- In a jaw crusher, a toggle plate props the moving jaw against the frame. Each end of it rolls in one of these parts, and the same part must fit both places.
- Toggle: 906 mm wide and 50 mm thick, with ends of 60 mm radius. It presses with up to 5.1 MN and rocks about 5° each turn, at 221 rpm. No grease, because grit would stick to it.
- Datum: the floor on which the part lies. The toggle's end must bear 37 mm above it.
- In the jaw, the part lies in a groove 80 mm high and 36 mm deep. In the frame, it lies in a pocket of the same height and depth.
- Keepers stand 910 mm apart at its ends. They can hold whatever reaches up to 15 mm past them and lies no more than 36 mm above the floor.
- The toggle plate is the machine's fuse, so this part must outlast it.
- Yearly need: 48.

Without grease the toggle has to roll, not slide, so the trough is wider than the end that lies in it: radius 80 mm against 60. The two together act like a roller of 240 mm radius on a flat. With 5.1 MN over 906 mm, the contact pressure is about 930 MPa. Soft steel would be rolled out of shape, so the trough is induction-hardened and ground.

The body is heat-treated 42CrMo4, milled from bar, and stronger than a plain steel toggle. Between the keepers, its back of 910 x 80 mm spreads the force to 5.1 MN / (910 x 80 mm) = 70 MPa on the part behind.

The trough is 9 mm deep and 74 mm wide at the face, which leaves the 50 mm toggle room to rock. Under it remain 37 mm of steel.

A tongue at each end, 15 mm long and 36 mm thick, is caught by the keepers. No screw then has to pass through the hardened face. The part is phosphated.

The part in CadQuery (millimetres):

```python
"""Toggle seat. The trough is wider than the toggle's end, which rolls in it dry. The keepers hold it by a tongue at each end.

x points out of the floor toward the toggle; the floor on which the seat lies is at x = -62."""

import cadquery as cq

PITMAN_HALF = 455
SEAT_BACK, SEAT_FLOOR, SEAT_FRONT, SEAT_HIGH, SEAT_R = 62, 25, 16, 80, 80
SEAT_HALF, SEAT_TONGUE = PITMAN_HALF - 0.2, (15, 36)

half, (long, high) = SEAT_HIGH / 2 - 0.05, SEAT_TONGUE

back = cq.Workplane("XY", origin=(-SEAT_BACK, 0, 0))
body = back.box(SEAT_BACK - SEAT_FRONT, 2 * SEAT_HALF, 2 * half, centered=(False, True, True))
tongues = back.box(high, 2 * (SEAT_HALF + long), 2 * half, centered=(False, True, True))
trough = (
    cq.Workplane("XZ", origin=(SEAT_R - SEAT_FLOOR, 0, 0))
    .circle(SEAT_R)
    .extrude(SEAT_HALF, both=True)
)

result = body.union(tongues).cut(trough)
```
